- Spacer on the far side of a robot's elbow shaft, between a bearing and its lock nut.
- Distances are from the elbow's middle.
- Shaft: 60 across.
- The taper roller bearing's inner ring ends at 59.
- A shaft seal with a 70 mm lip sits between 60 and 70, and swings against this piece.
- The arm's fork has a bore of 70 from 74 to 107. There it widens to 94 for the lock nut, M60 x 2, which is 80 across.
- The nut must preload the bearings and never clamp the fork.
- About 20 kN passes from shaft to fork at peak.
- Goes on by hand after the shaft is in.
- 1,000 a year.

The seal's lip and the fork's bore both ask for 70 mm, so one plain cylinder serves both and no step is needed. It is turned to 69.96 mm outside and 60.04 mm inside, which lets it slide into the fork and over the shaft by hand. The wall is just under 5 mm.

Length is the real decision. The piece runs from the bearing at 59 to 110, so it stands 3 mm proud of the nut room's floor. The nut then bears on the sleeve alone, and all its force goes into the bearings' preload.

The fork bears on it over 33 mm. At 20 kN the pressure is 20,000 / (33 x 70) = 8.7 MPa, which turned C45 tube takes easily. Chamfers of 0.5 mm, as in the bore, are too small outside to protect the seal's lip on the way in: they would leave the leading end 68.96 mm across, and an unstretched lip is commonly 1 to 2 mm under its 70 mm. So the outer edge at the bearing's end has a lead-in 1.5 mm deep and 1.5 mm long, with its corners rounded by 0.5 mm and polished. That brings the end down to 66.96 mm and stops, with the rounding, at 60.7, short of the lip's track from 61 to 62. The nut's end has the same, so the sleeve can go on either way round. Inside the rounding each end keeps a flat 2.75 mm wide for the bearing or the nut.

The model, in CadQuery:

```python
"""Elbow sleeve. z = 0 is the elbow's middle, and the far side lies at negative z: the nut's end is at -110, the bearing's at -59."""

import cadquery as cq

SLIP = 0.04  # a sliding fit
LIP_LEAD, LIP_ROUND = 1.5, 0.5  # the lead-in for the seal's lip, and the rounding of its corners, which are polished
CHAMFER = 0.5
ELBOW_BEARING_D, ELBOW_BEARING_W = 60, 23
ELBOW_SEAL_D = 70

ELBOW_NUT_Z = -110
ELBOW_CUP = 36
ELBOW_CONE = ELBOW_CUP + ELBOW_BEARING_W

result = (
    cq.Workplane("XY", origin=(0, 0, ELBOW_NUT_Z))
    .circle((ELBOW_SEAL_D - SLIP) / 2)
    .circle((ELBOW_BEARING_D + SLIP) / 2)
    .extrude(-ELBOW_CONE - ELBOW_NUT_Z)
    .edges(cq.selectors.RadiusNthSelector(0))
    .chamfer(CHAMFER)
    .edges(cq.selectors.RadiusNthSelector(-1))
    .chamfer(LIP_LEAD)  # both ends alike, so that either can go in first
    .edges("%CIRCLE")
    .filter(lambda e: e.radius() > ELBOW_SEAL_D / 2 - 2 * LIP_LEAD)
    .fillet(LIP_ROUND)
)
```
